A small servo motor tilts a robot's wrist through a toothed belt. Design the pulley on the motor's shaft.

- Shaft: 8 mm across, 25 mm long, with a 3 mm key.
- Belt: HTD 5M, 385 mm long, 9 mm wide. Its middle runs 19 mm from the motor's mounting face.
- The driven pulley has 28 teeth at 137.2 mm, and turns at 1/1.75 of the motor's speed. It has a flange only on the side away from the motor.
- A mounting plate covers the first 4 mm in front of the motor's face.
- A cover leaves 26 mm in front of that face.
- Torque up to 0.65 N m, reversing constantly, at up to 5,500 rpm.
- The pulley must be removable for service, and must not creep along the shaft.

300 a year, in a closed dry space.

The ratio asks for 28 / 1.75 = 16 teeth, which makes the toothed part 24.3 mm across. The belt pulls with only 0.65 / 0.0127 = 51 N, so aluminium 6061-T6 is strong enough and keeps the inertia low. The blank is turned, and the HTD grooves are milled.

The teeth are 12 mm wide for a 9 mm belt. One flange, 30 mm across, stands on the motor's side. The driven pulley guides the other edge, so a second flange is not needed and the belt slips on from the front.

A 20 mm hub, 7 mm long, sets the belt's place. The pulley starts 5 mm from the motor's face, 1 mm clear of the plate, and ends flush with the shaft at 25 mm.

The keyway takes the reversing torque. One M4 set screw in the hub, a quarter turn from the key, only keeps the pulley from creeping.

CAD program (CadQuery, mm):

```python
"""J5 motor pulley. z = 0 is the hub's end, 5 mm from the motor's mounting face; z points away from the motor."""

import math
import cadquery as cq

KEYS = {8: (3, 1.2), 10: (3, 1.2), 14: (5, 2), 19: (6, 2.5)}  # DIN 6885 by shaft: width, height over the shaft
BELT_PITCH = 5
PULLEY_WIDTH = 12
PITCH_LINE, GROOVE_DEEP, GROOVE_R, GROOVE_FLARE, TOOTH_TIP = 0.57, 2.16, 1.56, 7, 0.48  # HTD 5M: the cords' height over the pulley; a groove's depth, radius and flank angle; the radius of its lips
X = cq.Vector(1, 0, 0)


def polar(r, angle):
    return r * math.cos(math.radians(angle)), r * math.sin(math.radians(angle))


def keyway(bore):
    """DIN 6885: the keyway's width, and its floor from the axis."""
    return KEYS[bore][0], bore / 2 + KEYS[bore][1] + 0.3


# An HTD 5M pulley: the hub stands on z = 0, then come one flange and the teeth.
teeth = 16
bore = 8
hub = (20, 7)  # diameter, length
screw = 4

r = teeth * BELT_PITCH / (2 * math.pi) - PITCH_LINE
top = hub[1] + 1 + PULLEY_WIDTH
flange = round(r + 2.5)
profile = [
    (hub[0] / 2, 0),
    (hub[0] / 2, hub[1]),
    (flange, hub[1]),
    (flange, hub[1] + 1),
    (r, hub[1] + 1),
    (r, top),
    (bore / 2 + 0.5, top),
    (bore / 2, top - 0.5),
    (bore / 2, 0.5),
    (bore / 2 + 0.5, 0),
]
part = cq.Workplane("XZ").polyline(profile).close().revolve(360, (0, 0, 0), (0, 1, 0))

# One flank of the groove that lies on the x axis: the centres of its floor and its lip, and where floor, flank, lip and rim meet.
floor = X * (r - GROOVE_DEEP + GROOVE_R)
along, out = cq.Vector(*polar(1, GROOVE_FLARE)), cq.Vector(*polar(1, GROOVE_FLARE + 90))
behind = floor + out * (GROOVE_R + TOOTH_TIP)
lip = behind + along * (math.sqrt((r - TOOTH_TIP) ** 2 - behind.dot(out) ** 2) - behind.dot(along))
root = floor + out * GROOVE_R
flank = lip - out * TOOTH_TIP
rim = lip.normalized() * r
bend = lip + ((flank + rim) * 0.5 - lip).normalized() * TOOTH_TIP  # halfway round the lip

groove = (
    cq.Workplane("XY", origin=(0, 0, hub[1] + 1))
    .moveTo(root.x, root.y)
    .lineTo(flank.x, flank.y)
    .threePointArc((bend.x, bend.y), (rim.x, rim.y))
    .lineTo(rim.x + 1, rim.y)
    .lineTo(rim.x + 1, -rim.y)
    .lineTo(rim.x, -rim.y)
    .threePointArc((bend.x, -bend.y), (flank.x, -flank.y))
    .lineTo(root.x, -root.y)
    .threePointArc((floor.x - GROOVE_R, 0), (root.x, root.y))
    .close()
    .extrude(PULLEY_WIDTH)
    .val()
)
grooves = cq.Workplane("XY").polarArray(0, 180 / teeth, 360, teeth).eachpoint(lambda place: groove.moved(place))
part = part.cut(grooves)

key_width, key_floor = keyway(bore)
part = part.cut(cq.Workplane("XY").box(key_floor, key_width, top, centered=(False, True, False)))

# set screw, from the hub's +y side into the bore
set_screw = cq.Workplane("XZ", origin=(0, hub[0] / 2 + 0.5, hub[1] / 2)).circle(screw / 2).extrude(hub[0] / 2 + 0.5)
result = part.cut(set_screw)
```
